When a robot's upper arm has been lowered between the cheeks that carry it, its reducer's output must be brought into line with the left cheek before the screws are tightened. This part does that from outside, and must come out again for service. The output has a recess 50 mm in diameter and 4 mm deep; the cheek, 28.5 mm thick, has a 50 mm bore in line with it. A cap closes the cheek, with a hollow on its inner face 64 mm in diameter and 1.5 mm deep. Grease pressed in through the cap has to reach a small hole in the centre of the output. Until the screws hold, the part helps to carry an arm of about 12 kg. One per robot, 1,000 a year.

A ring that slides through the cheek into the output's recess lines up the two, and its open middle is the way for the grease. The load is small and brief, so plain C45 turned from bar is enough; it needs no holes or threads.

The outside is 49.96 mm, a sliding fit in both 50 mm bores. The length of 33.5 mm comes from adding up the recess, the cheek and the cap's hollow, 34 mm in all, less 0.5 mm of play. The cap therefore keeps the ring in without pressing on it, and grease passes through the gap at its end.

A sliding ring with a smooth bore would be hard to grip once it is greasy and stands only 1 mm out of the cheek. So the bore is 44 mm for most of its length and narrows to 38 mm in the outer 4 mm. A puller's claws hook behind that step and draw the ring out.

CAD program (build123d, mm):

```python
"""J2 centring ring."""

from typing import NamedTuple
from build123d import *

FRONT = (1, 0, 0)
LEFT = (0, 1, 0)
SLIP = 0.04
LEAD_IN = 0.5


class Reducer(NamedTuple):
    """A strain wave unit. Its flange stands on z = 0 and its output looks up."""
    size: int
    ratio: int
    flange: tuple  # diameter, thickness
    flange_screws: tuple  # circle, count, size
    body: tuple  # diameter, below the flange, top
    output: tuple  # diameter, face
    output_screws: tuple
    recess: tuple  # in the output: diameter, depth
    shaft: float
    bore: float = 0
    input_screws: tuple = ()  # in the shaft's end, on the output side
    stub: float = 0  # shaft behind the housing
    pins: tuple = ()  # dowel slots in the output: circle, angles, width, depth
    race: tuple = ()  # crossed rollers that run behind the output flange: circle, width
    flange_ring: float = 0  # bores of the O-rings under the flange and on the output
    output_ring: float = 0


def facing(point, out, x_dir=None):
    return Plane(point, x_dir or (LEFT if abs(out[0]) > 0.5 else FRONT), out).location


J2_HEIGHT = 457
J2_OFFSET = 50
TURRET_Z = 300
J2_RISE = J2_HEIGHT - TURRET_Z
J2_REDUCER = Reducer(32, 120, (126, 10), (115, 16, 4), (104, 28, 13), (82, 20), (62, 12, 5), (50, 4), 14, stub=13, pins=(68, (0, 180), 6, 8), output_ring=76)
RING_PLAY = 0.5
TURRET_ROWS = (
    (0, -88, 88, -88, 88, 86, 86, 86, 86, 0),
    (22, -87, 88, -99, 95, 82, 96, 82, 92, 0),
    (42, -80, 88, -108, 104, 72, 104, 76, 100, 0),
    (62, -67, 86, -114, 111, 56, 96, 64, 100, 2),
    (84, -51, 86, -114, 115, 34, 54, 42, 64, 7),
    (112, -35, 101, -114, 116, 26, 35, 25, 36, 14),
    (J2_RISE, -20, 120, -114, 116, 24, 33, 21, 33, 17))
BARREL_END = 80
PAD_GAP = 0.5
CAP_THICK = 7
CAP_HOLLOW = (64, 1.5)  # leads the grease from the plug into the centring ring
CAP_SEAT = facing((J2_OFFSET, TURRET_ROWS[-1][4] - CAP_THICK, J2_RISE), LEFT)
LEFT_CHEEK = CAP_SEAT.position.Y - BARREL_END - PAD_GAP


def steps(outside, inside=()):
    """A profile from the steps (diameter, from z, to z) of the outside and of the bore, each from below."""
    points = [(d / 2, z) for d, *ends in outside for z in ends]
    inside = inside or [(0, outside[0][1], outside[-1][2])]
    points += [(d / 2, z) for d, *ends in inside for z in ends][::-1]
    return tuple(points)


def chamfered(profile, size=LEAD_IN):
    """The profile with a lead-in on each outer corner."""
    points = []
    for before, corner, after in zip(profile[-1:] + profile[:-1], profile, profile[1:] + profile[:1]):
        a, b = Vector(corner) - Vector(before), Vector(after) - Vector(corner)
        cut = min(size, round(min(a.length, b.length) / 3, 1))
        if corner[0] and cut and a.cross(b).Z > 0:
            points += [tuple(Vector(corner) + way.normalized() * cut)[:2] for way in (-a, b)]
        else:
            points.append(corner)
    return points


J2_RING_D, J2_RING_LENGTH = J2_REDUCER.recess[0], J2_REDUCER.recess[1] + LEFT_CHEEK + CAP_HOLLOW[1] - RING_PLAY
J2_RING_PROFILE = chamfered(steps([(J2_RING_D - SLIP, 0, J2_RING_LENGTH)], [(J2_RING_D - 6, 0, J2_RING_LENGTH - 4), (J2_RING_D - 12, J2_RING_LENGTH - 4, J2_RING_LENGTH)]))
profile = J2_RING_PROFILE

with BuildPart() as piece:
    with BuildSketch(Plane.XZ):
        Polygon(*profile, align=None)
    revolve(axis=Axis.Z)

result = piece.part
```
